Six small contacts carry cell monitoring, interlock and wake signals between stacked battery modules, 20 mA at most. Design the pin. It points down from a plastic roof into a slit socket on the module below.

Take the roof's lower face as datum. Landed, the socket's mouth lies 7.5 mm below it. The mouth narrows from 2.3 to 1.9 mm, and its two fingers spring open to 2 mm. The block round the sockets starts 4.5 mm below the datum, with a 4.7 mm hole for each pin.

The roof is 2.5 mm thick, with 2.97 mm holes at 6 mm pitch. Behind it, resin is poured 3.5 mm deep. An AWG 24 wire is soldered to each pin above the resin.

When a module is lifted, the power contacts part after 7.2 mm. The interlock must open at least 4 mm earlier, so that the current is off by then. We use 600,000 pins a year.

These contacts must meet last and part first. The pin reaches 11.5 mm below the roof, 4 mm past the socket's mouth. Its tapered nose uses up part of that, so contact is made with 2.9 mm to go. On lifting, the interlock opens 4.3 mm before power.

C360 brass turns quickly and cleanly, which suits 600,000 small parts a year. Gold plating keeps the contact free of tarnish, which 20 mA would not reliably break through.

A 4 mm head stops the pin against the roof, and the 3 mm shank is a press fit in its hole. Mating and parting still push and pull on it, so a groove, 2.2 mm across and 1.5 mm wide, lies wholly within the resin and locks the pin.

The shank is 10 mm long, so its last 4 mm stand clear of the resin. They hold the solder cup, bored 1.3 mm for the wire.

The part in CadQuery (millimetres):

```python
"""Signal pin, drawn point up: z = 0 is the roof's lower face, and +Z runs down from it into the socket."""

import cadquery as cq

cup_l = 4
signal_d, signal_l, signal_head, signal_head_l, signal_shank, signal_tail, cup_d = 2, 11.5, 4, 2.5, 3, 10, 1.3
neck_d, neck_at, neck_l = 2.2, 3.5, 1.5  # a groove in the signal contacts' tails, which the potting locks
nose_l = 1


def turned(*profile):
    """Revolves (diameter, z) points about Z."""
    return (
        cq.Workplane("XZ")
        .polyline([(d / 2, z) for d, z in profile])
        .close()
        .revolve(360, (0, 0, 0), (0, 1, 0))
    )


def contact_tail(d, run, hole, depth):
    """The pin's shank below its shoulder at z = 0, and the hole for its wire."""
    return [(0, depth - run), (hole, depth - run - 0.3 * hole), (hole, -run), (d - 0.6, -run), (d, 0.3 - run), (d, 0)]


def signal_end():
    *cup, shoulder = contact_tail(signal_shank, signal_tail, cup_d, cup_l)
    return [
        *cup,
        (signal_shank, -neck_at - neck_l),
        (neck_d, -neck_at - neck_l),
        (neck_d, -neck_at),
        (signal_shank, -neck_at),
        shoulder,
    ]


result = turned(
    *signal_end(),
    (signal_head, 0),
    (signal_head, signal_head_l),
    (signal_d, signal_head_l),
    (signal_d, signal_l - nose_l),
    (signal_d - 1, signal_l),
    (0, signal_l),
)
```
